This is the side wall of a pressure housing round an electric motor that runs in helium. Below is a flat plate with a 93.8 mm spigot, 2 mm high; on top goes a cap with the same spigot. Each has an O-ring groove from 96.6 to 102.2 mm in diameter, and your end faces close them. Eight M5 bolts on a 114 mm circle pass outside and pull the cap down; they're 95 mm long, with 12 mm of cap under their heads, and want 10 mm of thread in the plate. The motor is 88 mm across and its top is 64 mm above the plate's face. Gas must flow past it, and its leads cross above it. Relief pressure is 24 bar. The outside faces a clean factory room. 600 a year.

The bolts set the length: 95 − 12 − 10 leaves 73 mm between plate and cap. Above the motor that gives 7 mm under the cap's spigot for the leads.

The bore is 94 mm, which drops over the 93.8 mm spigots and leaves 3 mm round the motor for gas. The outside is 105.5 mm. The end faces then cover the whole O-ring groove with at least 1 mm to spare on each side, and the bolts still pass 1.7 mm clear.

That makes the wall 5.75 mm, far more than pressure needs: 2.4 MPa × 47 / 5.75 is 20 MPa. The seal faces decide it, not strength.

I turn it from 6061-T6 tube, so little metal is cut away. Edges get only a 0.3 mm chamfer, to keep the sealing land wide. It's painted outside with the ends masked.

CAD program (CadQuery, mm):

```python
"""Motor tube."""

import cadquery as cq

PLATE_TOP = 60
CAN_D = 105.5
CAP_Z = 133
CAN_BORE = 94

result = (
    cq.Workplane("XY")
    .circle(CAN_D / 2)
    .circle(CAN_BORE / 2)
    .extrude(CAP_Z - PLATE_TOP)
    .edges("%CIRCLE")
    .chamfer(0.3)
)
```
